- One of two bars that keep a PFA wafer cassette down in its pocket and tie together the ends of a rotor.
- Datum: middle of the bar's inward face, at the drive-end dish.
- Dish and front ring are 159 mm apart; the bar is welded to both.
- The corner of the cassette's top flange runs parallel to the bar, 4 mm to one side of the middle and 0.2 mm behind the plane of the inward face. On the other bar it runs on the opposite side.
- At 60 °C that corner comes about 0.6 mm closer and moves 0.2 mm toward the bar's middle. It must still be free.
- The cassette slides along the bar by hand, in and out, and must not catch.
- No water film may stay between bar and flange.
- Spin load: 950 N outward, spread along the length, at 2,000 rpm.
- 400 a year.

The flange corner lies behind the plane of the face, so the face must fall away there. A 3 mm bevel at 30° gives about 1 mm of room cold and 0.2 mm warm, and any contact is along a line. Bevels on both edges make one bar fit either side.

It is milled from 316L flat bar, 10 × 18 mm, with the 18 mm pointing outward, the way the load bends it. Three notches, 13 mm long and 6 mm deep, break the face into four short lands and let water out. Under the middle notch 10 × 12 mm remains: 950 × 159 / 8 = 18.9 N·m over 240 mm³ gives 79 MPa, before the peak at the notch's 1.5 mm corner radii.

Each land is pointed at the notches and at the ring end by two sloping facets, 35° to the bar, so a sliding flange meets a ramp and not an edge. Everything is cut from one side, in one set-up.

CAD program (OpenSCAD, mm):

```openscad
// Rail. Along x from the dish, with the lands in z = 0.

$fn = 96;
eps = 0.01;

CAGE_H = 159;  // between dish and ring
RAIL_T = 10;
RAIL_W = 18;
NOTCH_L = 13;
NOTCH_DEPTH = 6;
NOTCH_R = 1.5;
NOTCH_PITCH = 38;
NOTCHES = [for (i = [-1, 0, 1]) CAGE_H / 2 + NOTCH_PITCH * i];
BEVEL_W = 3;
BEVEL_ANGLE = 30;
NOSE_VEE = 90;  // the facets that point each land, so no flange catches
NOSE_ANGLE = 35;
NOSE_RUN = 7;
NOSE_DEPTH = NOTCH_DEPTH - NOTCH_R;
NOSES = concat(
    [[CAGE_H, 1]],
    [for (x = NOTCHES, way = [1, -1]) [x - way * NOTCH_L / 2, way]]
);

half = RAIL_T / 2;
drop = BEVEL_W * tan(BEVEL_ANGLE);
flare = NOTCH_DEPTH * tan(NOSE_VEE / 2);

module bar() {
    rotate([90, 0, 90])
        linear_extrude(CAGE_H)
            polygon([
                [-half, -RAIL_W], [half, -RAIL_W],
                [half, -drop], [half - BEVEL_W, 0],
                [BEVEL_W - half, 0], [-half, -drop]
            ]);
}

module notch() {
    rotate([90, 0, 0])
        linear_extrude(RAIL_T + 2 * eps, center = true)
            offset(r = NOTCH_R)
                square([NOTCH_L - 2 * NOTCH_R, 2 * (NOTCH_DEPTH - NOTCH_R)], center = true);
}

module nose_vee() {
    rotate([90, 0, 90])
        linear_extrude(2 * NOSE_RUN, center = true)
            polygon([[0, 0], [flare, NOTCH_DEPTH], [-flare, NOTCH_DEPTH]]);
}

difference() {
    bar();
    for (x = NOTCHES)
        translate([x, 0, 0])
            notch();
    for (nose = NOSES, s = [1, -1])
        translate([nose[0], s * half, -NOSE_DEPTH])
            rotate([0, 0, -nose[1] * s * NOSE_ANGLE])
                nose_vee();
}
```
